An underwater gripper closes when this rod is drawn back and opens when it moves 13.5 mm forward. Zero is the axis of a 5 mm cross pin with the jaws shut; distances run backward. The pin is pressed into the rod between two jaw sliders that stand 5 mm apart. Its ends run in slots in the fixed collar, which keep the rod from turning. The rod runs in a 10 mm bush from 10.5 to 18.5 mm and through two fixed O-rings, of 9.5 mm bore and 1.5 mm cord, between 23 and 31 mm. A motor-driven M6 x 1 screw, 40 mm back at its tip, moves it, and the motor's web stands at 66 mm. The rod may go 1.5 mm further back than shut. The jaws turn on hubs of 13 mm diameter, whose axes lie 22 mm ahead of zero and 10 mm to either side. The screw pulls with 500 N, and water at 300 m adds 235 N. Sea water wets the front end; 40 rods a year.

Seals have to slide on this rod in sea water, so it is 316, turned smooth at 9.95 mm, then milled at the front.

It is 64.5 mm long. At the tail, a cone from 8.5 mm leads it through the O-rings without cutting them. An M6 thread 22 mm deep swallows the screw when the jaws are shut, and with the jaws open 6.5 mm is still engaged. The round part starts 18 mm behind the pin, so the seals never meet the flats, even at the end of the extra travel. The bush does meet them with the jaws shut, and then guides the rod by the tongue's two rounded edges.

The front is a tongue 4.8 mm thick, with 0.1 mm of play to each slider. The pull of 735 N leaves 34 MPa beside the reamed pin hole. The 2 mm of metal ahead of the hole sees 735 / (2 × 2 × 4.8) = 38 MPa in shear. The 1 mm chamfer at the tip has to stay: with the jaws open it clears their hubs by 0.6 mm, and square corners would hit them.

The model, in CadQuery:

```python
"""Push rod. z points forward from the jaws' pivots, so the pin's axis, the brief's zero, is at z = -22."""

import cadquery as cq

PITCH = {2.5: 0.45, 3: 0.5, 4: 0.7, 5: 0.8, 6: 1, 8: 1.25, 10: 1.5, 16: 1.5, 20: 1.5}
SIDES = (-1, 1)
PIN_Z = -22
PIN_D = 5
PUSH_D, PUSH_Z, TONGUE_T, TONGUE_Z, PUSH_LEAD_IN, PUSH_THREAD = 10, (-82, -17.5), 4.8, -40, (8.5, 2.5), 22


def half_section(outside):
    """The section of a turned piece from its outside, as (diameter, z) with z rising."""
    corners = [(0, outside[0][1]), *[(d / 2, z) for d, z in outside], (0, outside[-1][1])]
    return cq.Workplane("XZ").polyline(corners).close()


def tapped(d, depth):
    """A blind tapped hole, down from z = 0, drilled two pitches deeper than its thread."""
    drilled = cq.Workplane("XY").circle((d - PITCH[d]) / 2).extrude(-(depth + 2 * PITCH[d]))
    return cq.Workplane("XY").circle(d / 2).extrude(-depth).union(drilled)


ROD_FIT = PUSH_D - 0.05
PUSH_OUT = [(PUSH_LEAD_IN[0], PUSH_Z[0]), (ROD_FIT, PUSH_Z[0] + PUSH_LEAD_IN[1]), (ROD_FIT, PUSH_Z[1] - 1), (ROD_FIT - 2, PUSH_Z[1])]

flats = (
    cq.Workplane("XY", origin=(0, 0, TONGUE_Z))
    .pushPoints([(0, s * (TONGUE_T / 2 + 2)) for s in SIDES])
    .rect(PUSH_D, 4)
    .extrude(30)
)
pin_hole = cq.Workplane("XZ", origin=(0, 0, PIN_Z)).circle(PIN_D / 2).extrude(TONGUE_T, both=True)
thread = tapped(6, PUSH_THREAD).rotate((0, 0, 0), (1, 0, 0), 180).translate((0, 0, PUSH_Z[0]))

rod = (
    half_section(PUSH_OUT)
    .revolve(360, (0, 0, 0), (0, 1, 0))
    .cut(flats)
    .cut(pin_hole)
    .cut(thread)
)

result = rod
```
